- Upright shaft between two belt stages of a robot's wrist, turning at up to 760 rpm; 800 a year.
- Heights are from the lower face of the lower bearing.
- Lower bearing 6000 (bore 10) from 0 to 8: it locates the shaft. Upper bearing 608 (bore 8) from 63 to 70: it floats.
- Large pulley, bore 10, from -24 to -5, with a clamp hub and a keyway for a 3 × 3 × 14 key. A loose 5 mm spacer lies between it and the bearing.
- Pinion, bore 10, with a clamp hub, from 23 to 61.5. It comes on from above.
- Belt pulls along the line of centres: 380 N at 48, and 100 N the opposite way at -10. Torque 3.4 N m.
- Both pulleys must slide on by hand.

The upper bearing carries (380 × 44.25 + 100 × 14) / 62.5 = 291 N. The shaft bends most under the pinion: 291 × 18.25 = 5.3 N m. At 9.98 mm diameter that is 5,300 / 97.6 = 54 MPa, and the torque adds 17 MPa of shear. C45 takes this with a wide margin, and a 10 mm shaft fits stock pulleys.

It is turned from bar, 94 mm long. Only the two bearing seats are ground, to 10.005 and 8.005 mm, for a light grip. Where the pulleys go it is 9.98, so they slide on.

A 14 mm collar from 8 to 23 does two jobs. The lower bearing is held against it by the spacer and the pulley, and the pinion's hub stands on its other end. The 8 mm end is the smallest, so the pinion passes over it.

The keyway is 14 mm long and lies under the large pulley, outside the bearings, where bending is low.

CAD program (CadQuery, mm):

```python
"""Idler shaft. z is the height in the robot; the lower face of the lower bearing is at z = 451."""

import cadquery as cq

LEAD_IN = 0.5
FIRST_Z = 436
ROLL_Z = 486
STOCK_RIM_T = 1
HUB_SLIT = 1
PINION_HUB = (4, 10)
PULLEY_HUB = (3, 7)
IDLER_KEY_W, IDLER_KEY_LENGTH, IDLER_KEY_Z, IDLER_KEYWAYS = 3, 14, 430, (1.8, 1.4)
IDLER_BEARINGS, BEARING_Z = ((10, 26, 8), (8, 22, 7)), (451, 514)  # bore, outside, width
(IDLER_D, _, BEARING_W), (UPPER_BORE, _, UPPER_W) = IDLER_BEARINGS
JOURNAL_GRIP = 0.005
SPACER_D = 14
SPACER_H = 5
IDLER_TOP = BEARING_Z[0] + BEARING_W


def hub_foot(hub):
    return -STOCK_RIM_T - HUB_SLIT - hub[1]


IDLER_ENDS = (FIRST_Z + hub_foot(PULLEY_HUB), BEARING_Z[1] + UPPER_W)
IDLER_COLLAR = (IDLER_TOP, ROLL_Z + hub_foot(PINION_HUB))
SPACER_Z, JOURNAL_D, UPPER_JOURNAL_D = BEARING_Z[0] - SPACER_H, IDLER_D + JOURNAL_GRIP, UPPER_BORE + JOURNAL_GRIP
STUB_D, IDLER_KEY_X = IDLER_D - 0.02, IDLER_KEYWAYS[0] - IDLER_D / 2  # the pulleys slide on; the floor of the keyway

(bottom, top), (low, high) = IDLER_ENDS, IDLER_COLLAR

# (diameter, z)
profile = [
    (0, bottom), (STUB_D - 1, bottom), (STUB_D, bottom + LEAD_IN), (STUB_D, SPACER_Z),
    (JOURNAL_D, SPACER_Z), (JOURNAL_D, low), (SPACER_D, low), (SPACER_D, high),
    (STUB_D, high), (STUB_D, BEARING_Z[1]), (UPPER_JOURNAL_D, BEARING_Z[1]),
    (UPPER_JOURNAL_D, top - LEAD_IN), (UPPER_BORE - 1, top), (0, top),
]
shaft = (
    cq.Workplane("XZ")
    .polyline([(d / 2, z) for d, z in profile])
    .close()
    .revolve(360, (0, 0, 0), (0, 1, 0))
)

keyway = (
    cq.Workplane("YZ", origin=(IDLER_KEY_X, 0, IDLER_KEY_Z + IDLER_KEY_LENGTH / 2))
    .slot2D(IDLER_KEY_LENGTH - 0.02, IDLER_KEY_W - 0.02, 90)  # P9
    .extrude(-IDLER_D - IDLER_KEY_X)
)

result = shaft.cut(keyway)
```
